- Sets how deep a bevel crown wheel meshes with its pinion in a robot wrist. The fitter chooses it after measuring the play.
- Seat: a flat 74 mm flange with a 35.98 mm pilot standing out of its centre. Six M5 threads lie on a 62 mm circle, the first at 0°.
- The flat floor of a 76 mm recess in the wheel faces this flange across a nominal 0.5 mm gap, and the wheel's screws clamp it through the gap.
- The joint passes up to 110 N m, reversing, and must not settle.
- The crown wheel has 60 teeth and its pinion 12, with a 20° pressure angle.
- Runs in gear oil.
- 2,000 fitted a year.

The gap has to be filled with something that is exactly as thick as the fitter needs and doesn't creep under clamped screws. Flat DC01 steel sheet does both, and comes in graded thicknesses. The shim is laser cut as a set; 0.5 mm is the nominal one. Moving this crown wheel by 0.1 mm changes the backlash by 2 × 0.1 × tan 20° × sin 78.7° ≈ 0.07 mm.

It covers the whole 74 mm flange, so the wheel is supported right out to the edge and can't tilt over the screws. The bore is 37 mm, half a millimetre clear of the pilot all round: the pilot must centre the wheel, not the shim. Six 5.5 mm holes pass the screws.

The faces are brushed, because a cutting burr would stand the wheel off its seat, and then oiled. A plated layer would only add to the thickness.

The model, in CadQuery:

```python
"""Crown shim."""

import cadquery as cq

SHIM = 0.5  # each is picked from a set on assembly
CLEAR = {3: 3.4, 4: 4.5, 5: 5.5, 6: 6.6, 8: 9, 10: 11, 12: 13.5, 16: 18.5}
CROWN_BOLTS, CROWN_PILOT, CROWN_FLANGE = 62, 36, 74

shim = (
    cq.Workplane("XY")
    .circle(CROWN_FLANGE / 2)
    .circle((CROWN_PILOT + 1) / 2)
    .extrude(SHIM)
    .faces(">Z")
    .workplane(origin=(0, 0, SHIM))
    .polarArray(CROWN_BOLTS / 2, 0, 360, 6)
    .hole(CLEAR[5])
)

result = shim
```
